A cleaning robot has a silicone lip behind its suction mouth. This stiff strip holds the lip's flange evenly against the guard, and, wheels aside, is the lowest hard part of the robot.

Datum: floor under the robot's centre; x right, y ahead, z up, in mm.
- Silicone flange: underside z 4.4, x −69 to 74, y −57.5 to −44.6.
- The lip hangs down from it; its rear face is at y −45.7 and must be free to bend.
- Four bosses above take countersunk 2.2 × 6.5 mm screws with 3.8 mm heads, at x −60.5, −18.5, 23.5 and 65.5, y −54.2.
- The underside slides over carpet and sills, and nothing may catch.
- At least 2.5 mm must stay free above a hard floor.
- 50,000 a year.

Floor clearance sets the thickness. At 1.6 mm the strip ends at z 2.8, and still has depth for the screw heads.

Each head sinks 0.2 mm under the face, so carpet doesn't catch on the screws. The countersink takes 1.15 mm of the thickness and leaves 0.45 mm of plain 2.5 mm hole above it.

The strip is as long as the flange, 143 mm, and 12.1 mm wide. Its front edge at y −45.9 stops 0.2 mm short of the lip: close enough to clamp the flange near its fold, and clear of the lip at rest. The screws stand 42 mm apart, which spreads the pressure along the flange.

ABS is stiff enough for a clamped strip. It is injection moulded with an edge gate, and its edges lean 1° so that it leaves the mould.

The lower face has a 1 mm bevel at 45° all round, so that the strip rides up on what it meets. Without it, the edges would stand 1.6 mm high, almost upright, and end in a sharp corner at z 2.8, which digs into carpet or meets a sill when the robot backs or turns. The bevel leaves 0.6 mm of upright edge for the gate, from z 3.8 up, and 0.8 mm of flat face between the bevel and the countersinks.

The part in build123d (millimetres):

```python
"""Scraper strip."""

from build123d import *

THIN = 1.6
DRAFT = 0.6  # degrees
SMALL_CLEAR = 2.5
SUNK_D, SUNK_DEPTH = 3.8, 0.2  # head of the countersunk 2.2 screw, and how far it lies under the face
ROLLER = (-30, 18)
MOUTH_X = (-69, 74)
MOUTH_W = 28
ROLLER_MID = sum(MOUTH_X) / 2
GUARD_Z = (5.2, 7.2)
SCRAPER_SCREWS = [(ROLLER_MID + x, -54.2) for x in (-63, -21, 21, 63)]


def rect(x0, x1, y0, y1, r=0):
    with BuildSketch() as sketch:
        with Locations(((x0 + x1) / 2, (y0 + y1) / 2)):
            Rectangle(abs(x1 - x0), abs(y1 - y0))
        if r:
            fillet(sketch.vertices(), r)
    return sketch.sketch


def outline(*points):
    area = sum(a[0] * b[1] - a[1] * b[0] for a, b in zip(points, points[1:] + points[:1]))
    with BuildSketch() as sketch:
        Polygon(*(points if area > 0 else points[::-1]), align=None)
    return sketch.sketch


def drafted(sketch, z0, z1, draft=DRAFT, on=Plane.XY):
    """The sketch, laid at z0 and drawn out to z1; it narrows on the way, or widens if the draft is negative."""
    solids = []
    for face in sketch.faces():
        solid = Solid.extrude(face.moved(Pos(0, 0, z0)), (0, 0, z1 - z0))
        if draft:
            solid = solid.draft([f for f in solid.faces() if abs(f.normal_at().Z) < 0.5], Plane((0, 0, z0), z_dir=(0, 0, z1 - z0)), draft)
        solids.append(solid.moved(on.location))
    return solids[0] if len(solids) == 1 else Part(solids)


def pad(sketch, z0, z1, draft=DRAFT, on=Plane.XY):
    add(drafted(sketch, z0, z1, draft, on))


def spun(*points, at=(0, 0)):
    """A section of (radius, z) points, revolved about an upright axis."""
    return Solid.revolve(Plane.XZ * outline(*points).face(), 360, Axis.Z).moved(Pos(*at))


def countersinks(places, face):
    """For 2.2 screws that go in from below, their heads under the face."""
    r, cone = SUNK_D / 2 + 0.05, face + SUNK_DEPTH + 0.25
    return [spun((0, face - 1), (r, face - 1), (r, cone), (SMALL_CLEAR / 2, cone + r - SMALL_CLEAR / 2), (SMALL_CLEAR / 2, face + 3), (0, face + 3), at=at) for at in places]


top = GUARD_Z[0] - 0.8
with BuildPart() as strip:
    pad(rect(*MOUTH_X, -58, ROLLER[0] - MOUTH_W / 2 - 1.9), top, top - THIN, 1)
    chamfer(strip.faces().sort_by(Axis.Z)[0].edges(), 1)  # rides up on carpet and sills
    add(countersinks(SCRAPER_SCREWS, top - THIN), mode=Mode.SUBTRACT)

result = strip.part
```
